This part is the floor of an electric cart's battery bay. It carries four batteries and the switchgear.

Datum: the middle plane, and the rear face of the front posts; distances run rearwards.
- It rests on two sills whose inner faces are 210 mm to each side. Room: 400 mm rearwards.
- Batteries: four of 6.3 kg, each 181 mm long and 77 mm wide, side by side from 4 to 185 mm. They slide out sideways. Two M6 rods hold them down, at 94.5 mm and 158.5 mm to each side.
- Units on 4.2 mm tapping screws, as distances / offset to the left: controller 214 and 360 / -160; contactor 226 and 298 / 88; breaker 313 and 365 / 190; fuses 214 and 294 / 188; brake splitter, from below, 219 and 289 / 0.
- Dust and ammonia; 50 a year.

The batteries weigh 25 kg, about 250 N, over a 420 mm span between the sills. A flat 2 mm sheet would sag by nearly 6 mm. Folding its front and rear edges up to 20 mm makes it some 35 times as stiff. The batteries stand near the front fold, so it takes three quarters of the load's 16.6 N m on half the section. That gives about 51 MPa, far below the 235 MPa at which S235 yields.

The sides have no flanges, so the batteries slide out. The front fold also keeps them from moving forwards, with 2 mm to spare.

The tray is 379 mm long and 436 mm wide. It overlaps each sill by 8 mm, where it is welded. Ten 3.3 mm holes take the tapping screws directly, without nuts. Two 6.6 mm holes pass the hold-down rods.

S235 sheet, laser cut with two folds, needs no tool of its own. It is coated with the frame against dust and ammonia.

The part in OpenSCAD (millimetres):

```openscad
// Tray. x points forward from the rear axle and y to the left; the rear face of the front posts is at x = 724. The underside, which rests on the sills, is z = 0.

$fn = 96;
eps = 0.01;

SIDES = [-1, 1];
SHEET = 2;
CLEAR_6 = 6.6;  // clearance hole
PILOT_4_2 = 3.3;  // hole for tapping screws
// the batteries slide out sideways, just behind the front posts
TRAY_X = [345, 724];
TRAY_HALF = 218;
TRAY_FLANGE = 20;
BATTERY = [181, 77, 170];
BATTERY_PITCH = 77.5;
BATTERY_X = TRAY_X[1] - 2 * SHEET - BATTERY[0] / 2;
PACK_HALF = 2 * BATTERY_PITCH;
STRAP_BOLT_Y = PACK_HALF + 3.5;
// x, y, screw pitch
CONTROLLER_AT = [437, -160, 146];
CONTACTOR_AT = [462, 88, 72];
BREAKER_AT = [385, 190, 52];
SPLITTER_AT = [470, 0, 70];
FUSES_AT = [470, 188, 80];

function screws(units) = [for (u = units) for (s = SIDES) [u[0] + s * u[2] / 2, u[1]]];

TRAY_SCREWS = screws([CONTROLLER_AT, CONTACTOR_AT, BREAKER_AT, FUSES_AT]);
SPLITTER_SCREWS = screws([SPLITTER_AT]);


module hole(at, d, depth) {
    translate([at[0], at[1], -eps])
        cylinder(d = d, h = depth + 2 * eps);
}

// A rectangle from corner a to corner b with its two lower corners rounded.
module trough(a, b, r) {
    hull() {
        for (x = [a[0] + r, b[0] - r])
            translate([x, a[1] + r])
                circle(r);
        translate([a[0], a[1] + r])
            square([b[0] - a[0], b[1] - a[1] - r]);
    }
}

// The section of the folded sheet; the inside radius is one thickness.
module folded(thickness) {
    difference() {
        trough([TRAY_X[0], 0], [TRAY_X[1], TRAY_FLANGE], 2 * thickness);
        trough([TRAY_X[0] + thickness, thickness],
               [TRAY_X[1] - thickness, TRAY_FLANGE + eps], thickness);
    }
}

// carries batteries and switchgear
difference() {
    rotate([90, 0, 0])
        linear_extrude(height = 2 * TRAY_HALF, center = true)
            folded(SHEET);
    for (at = concat(TRAY_SCREWS, SPLITTER_SCREWS))
        hole(at, PILOT_4_2, SHEET);
    for (s = SIDES)
        hole([BATTERY_X, s * STRAP_BOLT_Y], CLEAR_6, SHEET);
}
```
